Each levelling foot of a stacked battery needs a screw that sets its height and holds the foot's parts together for good.

Heights are from the floor, on the foot's axis.

- Cup: 1 mm sheet, top face at 28.5 mm, hole 8.2 mm, flat for 12 mm across.
- Disc inside the cup: bore 8.2 mm, from 14 to 18 mm. The rubber pad below it has a 16 mm bore.
- Housing: underside at 54 mm with the foot fully in, 74 mm fully out. Its M14 x 2 nut starts 3 mm above that underside and is 11 mm high.
- A lock nut, 12.8 mm high and 21 mm across flats, tightens against the underside at any setting. The same size of spanner must turn the foot.
- With the foot fully in, a blind cup hangs above it at 93 mm.
- Load: 0.85 kN downward.
- Floors may be damp.
- Quantity: 40,000 a year.

The foot must travel 20 mm and still reach through its nut. Fully out, the nut's top is at 74 + 3 + 11 = 88 mm, so the stem ends at 89 mm. Fully in, that leaves 4 mm below the blind cup.

Between cup and housing there are only 25.5 mm with the foot in. The lock nut takes 12.8 mm. A 0.5 mm collar and a 12 mm hexagon, 21 mm across flats, take 12.5 mm. A groove 11.5 mm in diameter and 2 mm long, above the hexagon, lets the lock nut run right down to it. The load there is only 850 / 104 = 8 N/mm².

Below the collar an 8 mm spigot passes through cup and disc and is riveted over to an 11 mm head. The head is 2 mm high and lies inside the pad's bore.

C10C is soft enough to be extruded, upset and riveted. Cold heading forms spigot and hexagon without chips, and the thread is rolled. Zinc plating protects the thread, where a thick coat would jam.

The model, in CadQuery:

```python
"""Foot stem."""

from math import cos, radians, tan
import cadquery as cq

FOOT_THREAD = 14
FOOT_PITCH = 2
FOOT_AF = 21
CUP_TOP = 28.5
HEX_TOP = 41
DISC_Z = 14
SPIGOT_D = 8
STEM_TOP = 89
RELIEF_D = 11.5  # lets the lock nut run down to the hexagon


def turned(*points):
    return cq.Workplane("XZ").polyline(points).close().revolve(360, (0, 0), (0, 1))


def hex_chamfers(across_flats, z0, z1):
    """The outline that, turned about z, breaks a hexagon's corners at 30 degrees."""
    r, rise = across_flats / 2 - 0.1, across_flats / 10 * tan(radians(30))
    return [(0, z0), (r, z0), (r + across_flats / 10, z0 + rise), (r + across_flats / 10, z1 - rise), (r, z1), (0, z1)]


r, neck = FOOT_THREAD / 2, CUP_TOP + 0.5
hexagon = (
    cq.Workplane("XY", origin=(0, 0, neck))
    .polygon(6, FOOT_AF / cos(radians(30)))
    .extrude(HEX_TOP - neck)
    .intersect(turned(*hex_chamfers(FOOT_AF, neck, HEX_TOP)))
)
stem = turned((0, CUP_TOP), (r, CUP_TOP), (r, HEX_TOP), (RELIEF_D / 2, HEX_TOP), (RELIEF_D / 2, HEX_TOP + FOOT_PITCH),
              (r, HEX_TOP + FOOT_PITCH), (r, STEM_TOP - 1.5), (r - 1.5, STEM_TOP), (0, STEM_TOP))
# the spigot, riveted over under the disc
spigot = turned((0, DISC_Z - 2), (4.5, DISC_Z - 2), (5.5, DISC_Z - 1), (5.5, DISC_Z), (SPIGOT_D / 2, DISC_Z), (SPIGOT_D / 2, CUP_TOP), (0, CUP_TOP))

result = hexagon.union(stem).union(spigot)
```
